The right front corner of a multirotor's rotor guard needs a solid cover over one of its upright sides, so that a flat hand cannot reach the blades there. Datum: the middle of that side.

- Above and below: horizontal 20 mm tubes, axes at ±150 mm. The cover is held to them by 3 mm wide cable ties at x = -260, 0 and 260.
- Left and right: 18 mm uprights with axes at ±343 mm, 6 mm behind the tubes' axes.
- Behind: a 12 mm diagonal brace that comes level with the tubes' axes, so the back must be flat.
- Load: wind at 14 m/s, about 120 Pa on the face.
- Rain, sun and knocks from handling.
- It comes off for access to the propeller.
- 40 a year.

Only 280 mm is free between the two tubes. I make the panel 276 mm high, which leaves 2 mm at top and bottom, and 660 mm wide, which leaves 4 mm to each upright. A panel 620 mm wide would leave 24 mm. That is too much: a slender hand held flat and upright passes there, and the blade tips turn some 160 mm behind the gap, where ISO 13857 asks for 850 mm behind a long slot of more than 20 mm. As the uprights stand a little back, a panel that slides along the tubes goes 3 mm past the flank of one before it stops. That opens 12 mm at the other side, and for such a slot 120 mm is enough. A panel 650 mm wide, slid over in the same way, would open more than 20 mm.

At 120 Pa the wind presses on the panel with about 22 N, or some 3.6 N on each of six ties, so strength is no issue. Knocks matter more. Polycarbonate sheet bends where acrylic would crack, and 2 mm is enough between ties 260 mm apart. Forty a year justifies no tool: the outline and holes are cut in one go by laser, from flat sheet with nothing to fold. The beam browns polycarbonate at the cut, which matters little on a black panel.

The tie holes are 6 mm, easy to thread with a 3 mm tie, and their centres stand 8 mm in from the edge, which leaves 5 mm of sheet to pull on. Corners are rounded at 15 mm so they do not catch hands or cord.

CAD program (FreeCAD, mm):

```python
"""Closed panel. On the right front corner.
x runs along the tubes, y up and z outward. z = 0 is the middle of the sheet, which stands 1.5 mm outside the tubes' axes, so that its back clears the brace."""

import FreeCAD as App
import Part
from FreeCAD import Vector

CAGE_H = 300
HOOP_D = 20
PANEL_W, PANEL_T, PANEL_TIES, PANEL_HOLE, PANEL_EDGE, PANEL_GAP = 660, 2, (-260, 0, 260), 6, 8, 2

high = CAGE_H - HOOP_D - 2 * PANEL_GAP

panel = Part.makeBox(PANEL_W, high, PANEL_T, Vector(-PANEL_W / 2, -high / 2, -PANEL_T / 2))
corners = [e for e in panel.Edges if abs(e.BoundBox.ZLength - PANEL_T) < 0.01]
panel = panel.makeFillet(15, corners)

holes = [
    Part.makeCylinder(PANEL_HOLE / 2, PANEL_T + 2, Vector(x, s * (high / 2 - PANEL_EDGE), -PANEL_T / 2 - 1))
    for x in PANEL_TIES
    for s in (-1, 1)
]

result = panel.cut(holes)
Part.show(result)
```
